- Shallow housing outside a gas fireplace's casing that carries its gas and electrical controls.
- Datum: centre of a 350 x 296 mm opening in the flat casing side; x rearward, z up.
- The controls sit inside its outer wall:
  - gas cock with 27 mm hexagon passing outward at (114, 52); fixings at (114, 26) and (114, 78)
  - valve foot at (13, 64) and (63, 64)
  - ignition module at (-157, 14) and (-7, 14)
  - mains junction box, 110 x 80 mm, at (98, -84), wired from outside.
- A low-voltage cable leaves downward at x = -107 through a 1/2 inch gland.
- The valve reaches 102 mm inward from the outer wall, and should stay 50 mm from a 200 °C plate 111 mm inside the casing's outer face.
- Wall framing leaves 54 mm outside the casing ahead of the opening, more behind it.
- Controls weigh about 2 kg. 1,200 a year.

Depth is the first decision. The valve's 50 mm from the hot plate needs a box at least 42 mm deep, and the framing allows 54. I take 46 mm.

The box is a tray of galvanised DX51D, 366 x 304 mm, open toward the casing, laser cut and bent. At 1.21 mm it is stiff enough for 2 kg of controls and takes clinch nuts, so the valve's and module's screws can be undone from inside with no nut to hold. Flanges 18 mm wide above and below carry four screws into the casing.

The cock's hole is 32 mm, because a 27 mm hexagon measures 31.2 mm over its corners. The hexagon stays outside for a second wrench, which keeps pipe-fitting torque off the sheet.

A 74 x 64 mm window opens the junction box to the outside for wiring, with two holes for its cover's screws. The low-voltage cable has its own 22.2 mm hole in the bottom wall, away from the mains.

The model, in CadQuery:

```python
"""Access box, from the centre of the casing's opening: x outward, y rearward (the brief's x), z up.

Constants that end in _Y or _Z are places in the whole fireplace; BOX_Y and BOX_Z are the opening's centre there.
"""

import cadquery as cq

SHEET = 1.21
CLEAR = 4.8
PILOT_HOLE = 3.2
CLINCH_M4 = (4, 5.4, 7.9)
FOOT = 18
GAS_Z = 286
GAS_ENTRY_Y = 401
ENTRY_HOLE = 32
COCK_SCREW_PITCH = 52
VALVE_Y = 325
VALVE_Z = 340
VALVE_SCREW_PITCH = 50
VALVE_FOOT = 42  # the valve stands off the cool access box, on a foot this far below it
BOX_Y, BOX_Z, BOX_SIZE, BOX_DEPTH, BOX_SCREW_PITCH = 287, 234, (366, 304), 46, 300
JUNCTION_Y, JUNCTION_Z, JUNCTION, COVER_SCREW_PITCH = 385, 150, (110, 80), 90
MODULE_Y = 205
MODULE_Z = 248
MODULE_SCREW_PITCH = 150
HARNESS_Y = 180  # where the low-voltage harness leaves the box's floor, for the wall switch and its back-up cells
CONDUIT_HOLE = 22.2


def block(depth, width, height):
    """Block that stands on the YZ plane, centred on the x axis."""
    return cq.Workplane("XY").box(depth, width, height, centered=(False, True, True))


def hat(t, width, height, length, foot=FOOT):
    """Top-hat section that stands on its feet."""
    channel = block(height - t, length, width - 2 * t).edges("|Y and >X").fillet(t)
    return (
        block(height, length, width)
        .edges("|Y and >X").fillet(2 * t)
        .union(block(t, length, width + 2 * foot))
        .cut(channel)
        .edges("|Y")
        .filter(lambda e: abs(e.Center().x - t) < 0.01 and abs(e.Center().z) < width / 2 + foot / 2)
        .fillet(t)
        .edges("|Y and <X")
        .filter(lambda e: abs(e.Center().z) < width / 2 + foot / 2)
        .fillet(2 * t)
    )


def tray(size, depth):
    """Box of sheet, open toward -x, with a flange above and below."""
    height = size[1] - 4 * SHEET
    inside = block(depth - SHEET, size[0] - 2 * SHEET, height).edges("|Z and >X").fillet(SHEET)
    sides = block(depth, size[0], height).edges("|Z and >X").fillet(2 * SHEET).cut(inside)
    return hat(SHEET, size[1], depth, size[0] - 4 * SHEET).union(sides)


def on_face(y, z, pitch=0):
    """Two points on the box's face, this far apart along y."""
    return [(y - BOX_Y + s * pitch / 2, z - BOX_Z) for s in (-1, 1)]


FACE = cq.Workplane("YZ", origin=(BOX_DEPTH, 0, 0))
FLOOR = cq.Workplane("XY", origin=(BOX_DEPTH / 2, HARNESS_Y - BOX_Y, -BOX_SIZE[1] / 2))
GAS_ENTRY = (GAS_ENTRY_Y - BOX_Y, GAS_Z - BOX_Z)
COCK_SCREWS = [(GAS_ENTRY[0], GAS_ENTRY[1] + s * COCK_SCREW_PITCH / 2) for s in (-1, 1)]
MODULE_NUTS = (
    on_face(MODULE_Y, MODULE_Z, MODULE_SCREW_PITCH)
    + on_face(VALVE_Y, VALVE_Z - VALVE_FOOT, VALVE_SCREW_PITCH)
)

result = (
    tray(BOX_SIZE, BOX_DEPTH)
    .copyWorkplane(FACE)
    .center(JUNCTION_Y - BOX_Y, JUNCTION_Z - BOX_Z)
    .rect(COVER_SCREW_PITCH - 16, JUNCTION[1] - 16)
    .cutBlind(-5)
    .copyWorkplane(FACE)
    .pushPoints([GAS_ENTRY])
    .circle(ENTRY_HOLE / 2)
    .cutBlind(-5)
    .copyWorkplane(FLOOR)
    .circle(CONDUIT_HOLE / 2)
    .cutBlind(5)
    .copyWorkplane(cq.Workplane("YZ"))
    .rarray(BOX_SCREW_PITCH, BOX_SIZE[1] + FOOT, 2, 2)
    .circle(CLEAR / 2)
    .cutBlind(5)
    .copyWorkplane(FACE)
    .pushPoints(COCK_SCREWS)
    .circle(CLEAR / 2)
    .cutBlind(-5)
    .copyWorkplane(FACE)
    .pushPoints(MODULE_NUTS)
    .circle(CLINCH_M4[1] / 2)
    .cutBlind(-5)
    .copyWorkplane(FACE)
    .pushPoints(on_face(JUNCTION_Y, JUNCTION_Z, COVER_SCREW_PITCH))
    .circle(PILOT_HOLE / 2)
    .cutBlind(-5)
)
```
